- Keeps a rotary evaporator's flask from sliding off its ground cone. It is pushed on and pulled off sideways by hand at every change of flask, and turns with the glass at up to 200 rpm.
- Datum: the back of the collar on the glass tube; plus is toward the flask.
- Tube: neck 23 mm behind the collar, collar 32 mm across. An ejector nut stands 6.5 mm behind the collar.
- Flask: bead 39 mm across, its far side at +11 mm, then a 35 mm neck.
- Load: a full flask of 13 N at 45 degrees pulls along the axis with 13 x sin 45 = 9.2 N if the cone lets go.
- The glass is hand-made and must not be scratched. Solvent may drip on the clip.
- Quantity: 1,500 a year.

The clip has to spring over two different necks many times, so it is moulded in acetal, which is elastic and softer than glass.

Two open C-springs do the work, one behind the collar and one behind the bead. Each is 1.6 mm thick and about 2.8 mm wide along the axis, so the rear one fits in the 6.5 mm before the ejector nut. The room between them is about 11.5 mm for 11 mm of glass.

The mouths are 20 and 30.5 mm wide. Each jaw therefore opens by 1.5 mm on the tube and 2.2 mm on the flask. I estimate a pull of about 2 N, still to be tested.

Both Cs are set back 0.25 mm from the axis. Their backs, which a stiff bridge joins, clear the glass by 0.1 mm and only the jaws' tips press. The bridge passes the bead with 1 mm to spare.

Loops at both ends, 60 mm apart overall, tie the Cs together and give the fingers a hold. A slide from the mouth side forms the room between the Cs.

The part in build123d (millimetres):

```python
"""Flask clip. z = 0 is midway between the two Cs, at +5.5 mm from the brief's datum; z points toward the flask, and the mouths open toward +y."""

import math
from build123d import *

DRAFT = 1
SLOPE = math.tan(math.radians(DRAFT))
UP = (Align.CENTER, Align.CENTER, Align.MIN)
TUBE_NECK = 23
FLASK_NECK = 35
CLIP_T = 3
CLIP_GAP = 11
CLIP_W = 60
CLIP_WALL = 1.6
CLIP_BACK = 20.5
CLIP_GRIP, CLIP_SET = 0.15, 0.25  # each C is smaller than its neck, and set back from the axis


def corners(points):
    """(x, y), (x, y, radius) for a rounded corner, (x, y, xm, ym) for an arc to here: as a chain of (end, arc's middle or None)."""
    chain = []
    for k, p in enumerate(points):
        here = Vector(*p[:2])
        if len(p) == 3:
            a, b = [(Vector(*q[:2]) - here).normalized() for q in (points[k - 1], points[(k + 1) % len(points)])]
            half = math.acos(a.dot(b)) / 2
            reach = p[2] / math.tan(half)
            chain += [(here + a * reach, None), (here + b * reach, here + (a + b).normalized() * (p[2] / math.sin(half) - p[2]))]
        else:
            chain.append((here, Vector(*p[2:]) if len(p) == 4 else None))
    return chain


def outline(points, plane=Plane.XY):
    chain = corners(points)
    edges = [Edge.make_line(a, b) if mid is None else Edge.make_three_point_arc(a, mid, b)
             for (a, _), (b, mid) in zip(chain[-1:] + chain, chain) if (a - b).length > 1e-6]
    face = Face(Wire(edges))
    return plane * (face if face.normal_at().Z > 0 else -face)


def clip_half(neck, h):
    """One C-spring, with its arms to the end loops and to the bridge. Its back lies behind the neck, so that only its jaws press."""
    r = neck / 2 - CLIP_GRIP
    throat, lip = 0.88 * r, 0.485 * r - CLIP_SET
    with BuildPart() as half:
        for x, front, back in (CLIP_W / 2 + 1, CLIP_WALL / 2, -CLIP_WALL / 2), (2, 0, -CLIP_BACK - CLIP_WALL):
            extrude(outline([(-x, back), (x, back), (x, front), (-x, front)]), h, taper=DRAFT / 2)
        with Locations((0, -CLIP_SET)):
            Cone(r + CLIP_WALL, r + CLIP_WALL - h * SLOPE / 2, h, align=UP)
            Cylinder(r, h, align=UP, mode=Mode.SUBTRACT)
        extrude(outline([(throat, 0), (throat, lip), (r + 10, 25), (-r - 10, 25), (-throat, lip), (-throat, 0)]), h, mode=Mode.SUBTRACT)
    return half.part


def clip_window():
    """The room between the two C-springs, open to their mouths; the bridge closes its back."""
    with BuildPart() as window:
        with BuildSketch(Plane.XZ.offset(-30)):
            RectangleRounded(CLIP_W - 2 * CLIP_T + 0.5, CLIP_GAP + 1, CLIP_GAP / 2)
        extrude(amount=30 + CLIP_BACK, taper=DRAFT / 2)
    return window.part


h = CLIP_GAP / 2 + CLIP_T
with BuildPart() as clip:
    add([Rot(0, turn, 0) * clip_half(d, h + 1) for d, turn in ((TUBE_NECK, 180), (FLASK_NECK, 0))])
    with BuildSketch(Plane.XZ):
        RectangleRounded(CLIP_W, 2 * h, h - 0.5)
    extrude(amount=30, both=True, mode=Mode.INTERSECT)
    add(clip_window(), mode=Mode.SUBTRACT)

result = clip.part
```
